Job: the floor of a hanging bracket that holds a disc brake under the elbow of a lifting arm. The brake stands on it and presses upward on the disc. The part also shuts the brake's cylinder from below.

Measured from the brake's axis:
- Brake body: 90 mm outside, 76 mm bore, six M4 threads 12 mm deep on an 83 mm circle, the first at 30° from the line to the upright
- Brake springs: six, 18 mm outside, on a 46 mm circle, standing on this part's top face inside the bore
- The bracket's upright: a steel plate 66 mm wide and 12 mm thick, its faces 47 and 59 mm from the axis, ending on this part's top face
- Reaction of the applied brake: 1.87 kN downward on the axis
- Drag of the lining: 0.94 kN sideways, 60 mm above the top face
- Workshop air, some damp

Sixty are needed each year.

This is a short cantilever: the brake pushes down at its middle and the upright holds one edge. It is welded to a steel upright, so it is S235 too, laser-cut, bevelled, drilled in a jig and zinc-plated.

The outline follows the load. A 48 mm radius round the brake's axis leaves 3 mm beyond the body, and two straight flanks run from it to a 66 mm edge, flush with the upright's back.

This leaves no room for a fillet weld: the brake's body stands only 2 mm from the upright's inner face, and the brake's push opens the joint on that side. So the top of this part's back edge has a 45° bevel, 11 mm deep, under the upright's end, which stays square. The upright stands on the 1 mm that is left of the top face there. The joint is welded from the back, right through this last 1 mm, and ground flush inside, before plating.

The bending is greatest at the upright's face, 47 mm from the axis, where the plate is 73 mm wide. With 12 mm of thickness that gives 1,870 × 47 / 1,750 = 50 MPa. The lining's drag acts 66 mm above the plate's middle and twists it with 940 × 66 = 62,000 N mm, which adds 20 MPa of shear; together they come to √(50² + 3 × 20²) = 61 MPa. This is low for S235 and keeps the brake square to its disc.

Six countersunk holes on the 83 mm circle take M4 screws from below. The top face stays plain, so that it can shut the cylinder and carry the springs.

The model, in CadQuery:

```python
"""Caliper foot."""

import math
import cadquery as cq

CLEAR = {4: 4.5, 5: 5.5, 6: 6.6, 8: 9, 10: 11, 12: 13.5, 16: 18}
BRAKE_D = 90
BRAKE_PCD = 83
ELBOW_BRAKE_AT = 112
PAD_W = 66
CALIPER_T = 12
WELD_ROOT = 1  # what the bevel leaves for the upright to stand on
SPINE_AT = ELBOW_BRAKE_AT + BRAKE_D / 2 + 2


def body_screw_holes(plate):
    """For the screws that hold a brake's body to a plate's upper face."""
    return (
        plate.faces("<Z")
        .workplane(origin=(0, 0, 0))
        .polarArray(BRAKE_PCD / 2, 30, 360, 6)
        .cskHole(CLEAR[4], 9, 90)
    )


def make_caliper_foot():
    back = SPINE_AT + CALIPER_T - ELBOW_BRAKE_AT
    r = BRAKE_D / 2 + 3
    # where the sides run tangent into the round
    angle = math.atan2(PAD_W / 2, back) + math.acos(r / math.hypot(back, PAD_W / 2))
    x, y = r * math.cos(angle), r * math.sin(angle)
    foot = (
        cq.Workplane("XY")
        .moveTo(back, -PAD_W / 2)
        .lineTo(back, PAD_W / 2)
        .lineTo(x, y)
        .threePointArc((-r, 0), (x, -y))
        .close()
        .extrude(CALIPER_T)
    )
    foot = foot.faces(">Z").edges(">X").chamfer(CALIPER_T - WELD_ROOT)  # the groove for the upright's weld
    return body_screw_holes(foot)


result = make_caliper_foot()
```
